At the front of a mower's rubber track, a wheel turns the track back and takes its tension. Please design that wheel.

The track's running face passes 85 mm from the axle. It has two rows of guide horns, 26 mm high, with 24 mm between them; the wheel runs in that gap. Along the middle are openings for the drive teeth, 36 mm long and 20 mm wide, at a pitch of 67 mm.

The wheel sits on a fixed 20 mm axle with two sealed 6204 bearings (20 × 47 × 14 mm). Their outer faces are 40 mm apart, and a 12 mm spacer, 26.9 mm across, lies between the inner rings.

The two runs of track pull with 3,000 N together. Expect stones, mud and water. 600 a year.

Here the wheel runs between the horns, so a single narrow rim does the work. It is 170 mm across and 20 mm wide, with 2 mm to the horns on each side. The hub is 108 mm across, so its surface stays 5 mm below the horns' tips.

The rim is no wider than the track's openings, so it bears on the 31 mm lands between them. Over a 36 mm opening it can sink by 18² / (2 × 85) = 1.9 mm. I accept that slight bumping.

It is turned from C45 bar in two set-ups. The hub is 46 mm wide, with dishes 3 mm deep that put the bearings' outer faces 40 mm apart. The seats are N7, since the outer rings turn under load, and a 28 mm bore between them centres the spacer.

Each bearing carries 1,500 N, against about 6.6 kN static rating.

CAD program (build123d, mm):

```python
"""Idler."""

import math
from functools import cache
from build123d import *

EDGE = 0.5  # chamfer of turned edges
WHEEL_BEARING = (20, 47, 14, 28.6)  # 6204: bore, outside, width, inner ring
CARRIER_BEARING = (10, 26, 8, 15.1)  # 6000
SEAT_GRIP = {WHEEL_BEARING: 0.02, CARRIER_BEARING: 0.015}  # bearing seats are N7
IDLER_D = 170
IDLER_RIM_W = 20
IDLER_HUB_D = 108
IDLER_W = 46
IDLER_DISH = 3
WHEEL_BORE = 28
SEAT_SHOULDER, SEAT_RELIEF = 2.5, 0.8  # the shoulder meets the bearing's outer ring only


def outline(*corners):
    """A face through corners (x, y) or (x, y, radius)."""
    points = [Vector(c[0], c[1]) for c in corners]
    runs = []
    for k, corner in enumerate(corners):
        here, radius = points[k], corner[2] if len(corner) > 2 else 0
        back, on = (points[k - 1] - here).normalized(), (points[(k + 1) % len(points)] - here).normalized()
        half = math.acos(max(-1, min(1, back.dot(on)))) / 2
        reach = radius / math.tan(half)
        runs.append((here + back * reach, here + (back + on).normalized() * (radius / math.sin(half) - radius), here + on * reach) if radius else (here,))
    edges = []
    for run, following in zip(runs, runs[1:] + runs[:1]):
        if len(run) == 3:
            edges.append(Edge.make_three_point_arc(*run))
        if (following[0] - run[-1]).length > 1e-6:
            edges.append(Edge.make_line(run[-1], following[0]))
    face = Face(Wire(edges))
    return face if face.normal_at().Z > 0 else -face


def wheel_bore(width, dish, dish_d, bearing, bore):
    """Half the section of what is bored out of a wheel: a dish, a bearing seat and its relief on each side."""
    face, seat = width / 2, (bearing[1] - SEAT_GRIP[bearing]) / 2
    floor, relief = face - dish - bearing[2], bearing[1] / 2 - SEAT_SHOULDER
    return [(bore / 2, floor - SEAT_RELIEF), (relief, floor - SEAT_RELIEF), (relief, floor), (seat, floor), (seat, face - dish - EDGE), (seat + EDGE, face - dish),
            (dish_d / 2 - dish, face - dish), (dish_d / 2, face)]


def idler_profile():
    r, hub, face, rim = IDLER_D / 2, IDLER_HUB_D / 2, IDLER_W / 2, IDLER_RIM_W / 2
    return wheel_bore(IDLER_W, IDLER_DISH, IDLER_HUB_D - 12, WHEEL_BEARING, WHEEL_BORE), [(hub - 1, face), (hub, face - 1), (hub, rim), (r - 2, rim), (r, rim - 2)]


def wheel(inside, outside):
    """A wheel that is alike on both sides."""
    half = inside + outside
    with BuildPart() as part:
        with BuildSketch(Plane.XZ):
            add(outline(*half, *[(r, -z) for r, z in half[::-1]]))
        revolve(axis=Axis.Z)
    return part.part


@cache
def make_idler():
    return wheel(*idler_profile())


result = make_idler()
```
